- Lever that carries one sprung road wheel of a tracked robot; the same piece should serve both sides.
- Datum: pivot centre, seen from the side. It turns through 26 degrees on a fixed 5.95 mm journal.
- Between a 16 mm thrust washer on the inside and a 9 mm one on the outside, 2.2 mm is left for the arm and its end play.
- Wheel axle: 24 mm from the pivot, forward and down, 36 degrees from plumb. Its 6 mm end is drawn against the arm by an M4 screw with a 7.6 mm lock washer.
- Riveted pins with 2.6 mm necks: a stop pin 15 mm above the pivot, and a spring post 24 mm above it, pulled with up to 21 N.
- Worst load: 90 N on the wheel, whose middle is 25 mm to the side of the arm. It may not bend for good.
- Dusty floors; 8,000 a year.

With 2.2 mm between the washers, a flat arm of 2 mm sheet leaves 0.2 mm of play. Being flat, it can be turned over for the other side.

The side load decides the material. The moment is 90 x 25 = 2,250 N mm. Just beside the axle's seat the arm is 11.8 mm wide, so the stress is 6 x 2,250 / (11.8 x 4) = 286 MPa. Soft 304 stainless yields at little over 200, so I use 301 in spring temper, which also needs no plating.

The outline is three circles joined by tangents. The heel's radius is 8.5 mm, so it backs the whole 16 mm washer. The toe's is 5.5, which covers the lock washer. The tail's is 4, which leaves 2.7 mm of metal round the rivet hole.

At 8,000 a year it is pierced and blanked in a die. The 6 mm pivot hole is then reamed, and the rivet holes are drilled.

The model, in FreeCAD:

```python
"""Swing arm. Pivot at the origin, tail up, axle forward and down."""

import math
import FreeCAD as App
import Part
from FreeCAD import Vector

SHEET = 2
M4_CLEAR = 4.3
ARM_L = 24
ARM_LEAN = 36
HEEL_R, TOE_R, TAIL_R, TAIL_L, STOP_R = 8.5, 5.5, 4, 24, 15
PIVOT_D = 6
RIVET_D = 2.6
CROOK_R = 4
ARM_AXLE = Vector(-ARM_L * math.sin(math.radians(ARM_LEAN)), -ARM_L * math.cos(math.radians(ARM_LEAN)), 0)
TAIL = Vector(0, TAIL_L, 0)


def polar(radius, degrees):
    return Vector(radius * math.cos(math.radians(degrees)), radius * math.sin(math.radians(degrees)), 0)


# Directions from the arc centres to the points where the straight sides touch
toe_way, toe_lean = 270 - ARM_LEAN, math.degrees(math.acos((HEEL_R - TOE_R) / ARM_L))
tail_way, tail_lean = 90, math.degrees(math.acos((HEEL_R - TAIL_R) / TAIL_L))
toe_left, toe_right = toe_way - toe_lean, toe_way + toe_lean
tail_left, tail_right = tail_way + tail_lean, tail_way - tail_lean

# The two left sides meet in a hollow corner, rounded from outside
crook_way = (toe_left + tail_left) / 2
crook = polar((HEEL_R + CROOK_R) / math.cos(math.radians((tail_left - toe_left) / 2)), crook_way)

heel_start, heel_end = polar(HEEL_R, toe_right), polar(HEEL_R, tail_right)
tail_start, tail_end = TAIL + polar(TAIL_R, tail_right), TAIL + polar(TAIL_R, tail_left)
crook_start, crook_end = crook - polar(CROOK_R, tail_left), crook - polar(CROOK_R, toe_left)
toe_start, toe_end = ARM_AXLE + polar(TOE_R, toe_left), ARM_AXLE + polar(TOE_R, toe_right)

outline = Part.Wire([edge.toShape() for edge in (
    Part.Arc(heel_start, polar(HEEL_R, (toe_right + tail_right + 360) / 2), heel_end),
    Part.LineSegment(heel_end, tail_start),
    Part.Arc(tail_start, TAIL + polar(TAIL_R, tail_way), tail_end),
    Part.LineSegment(tail_end, crook_start),
    Part.Arc(crook_start, crook - polar(CROOK_R, crook_way), crook_end),
    Part.LineSegment(crook_end, toe_start),
    Part.Arc(toe_start, ARM_AXLE + polar(TOE_R, toe_way), toe_end),
    Part.LineSegment(toe_end, heel_start),
)])
arm = Part.Face(outline).extrude(Vector(0, 0, SHEET))

for centre, diameter in (
    (Vector(0, 0, 0), PIVOT_D),
    (ARM_AXLE, M4_CLEAR),
    (Vector(0, STOP_R, 0), RIVET_D),
    (TAIL, RIVET_D),
):
    arm = arm.cut(Part.makeCylinder(diameter / 2, SHEET + 2, centre - Vector(0, 0, 1)))

result = arm
Part.show(result)
```
